- Joins the push rod of a care-furniture actuator to the part it moves, and lets the joint pivot.
- Datum: the rod's front end face. The rod is a 25 mm tube with an M20x1 internal thread, 19 mm deep.
- Pivot: a 12 mm pin, square to the rod, 18 mm in front of the datum.
- The pin runs in two flanged bushes pressed in from opposite sides. Each has a 15.5 mm barrel, 10 mm long, and a flange 18 mm in diameter and 3.5 mm thick.
- The customer's fork is 28 mm wide, and its floor lies 20 mm from the pin's axis. The joint must swing freely in it.
- Loads along the rod: 8,000 N push and 1,500 N pull, no side load.
- Indoors, wiped down and splashed, −26 to +65 °C.
- Quantity: 20,000 a year.

Turned from bar to the rod's own 25 mm, with the cross hole and its seats milled. Stresses are low, so a free-cutting steel serves and speeds the turning. Chrome plating handles splashes and wiping.

- **Push:** a shoulder sits on the rod's end face and takes 8,000 N / 153 mm² = 52 MPa, so the thread is spared.
- **Pull:** the M20x1 stud is 15 mm long and secured with thread lock. Its last 3 mm are relieved to 18.4 mm, so that the shoulder can seat. Beside the cross hole 130 mm² of steel remain, at 1,500 / 130 = 12 MPa.
- **Bush seats:** the hole is 15.5 mm. Two 18.5 mm spot faces lie 20.6 mm apart, so with both flanges the joint measures 27.6 mm in the 28 mm fork.
- **Swing:** the tip ends 15 mm beyond the pin's axis. Its farthest corner passes at a radius of 18.9 mm, inside the fork's 20 mm.

The model, in FreeCAD:

```python
"""Front eye."""

import FreeCAD as App
import Part
from FreeCAD import Vector

ROD_D = 25
EYE_L = 33
EYE_HOLE_Z = 18
FLANGE_T = 3.5
FLANGE_SEAT = 10.3
EYE_BUSH_D = 15.5
SPOT_D = 18.5
ROD_THREAD = 20
STUD_L = 15


def turned(*outline):
    """A body of revolution about Z from (diameter, z) corners."""
    points = [Vector(d / 2, 0, z) for d, z in outline]
    face = Part.Face(Part.makePolygon(points + points[:1]))
    return face.revolve(Vector(0, 0, 0), Vector(0, 0, 1), 360)


EYE_RELIEF = [(ROD_THREAD, -3), (ROD_THREAD - 1.6, -3), (ROD_THREAD - 1.6, 0)]
EYE_OUTLINE = [(ROD_THREAD - 1.6, -STUD_L), (ROD_THREAD, 0.8 - STUD_L), *EYE_RELIEF, (ROD_D - 0.6, 0), (ROD_D, 0.3), (ROD_D, EYE_L - 1), (ROD_D - 2, EYE_L)]

eye = turned((0, -STUD_L), *EYE_OUTLINE, (0, EYE_L))
eye = eye.cut(Part.makeCylinder(EYE_BUSH_D / 2, 2 * ROD_D, Vector(0, -ROD_D, EYE_HOLE_Z), Vector(0, 1, 0)))
for side in (-1, 1):
    seat = Vector(0, side * FLANGE_SEAT, EYE_HOLE_Z)
    eye = eye.cut(Part.makeCylinder(SPOT_D / 2, FLANGE_T, seat, Vector(0, side, 0)))

result = eye
Part.show(result)
```
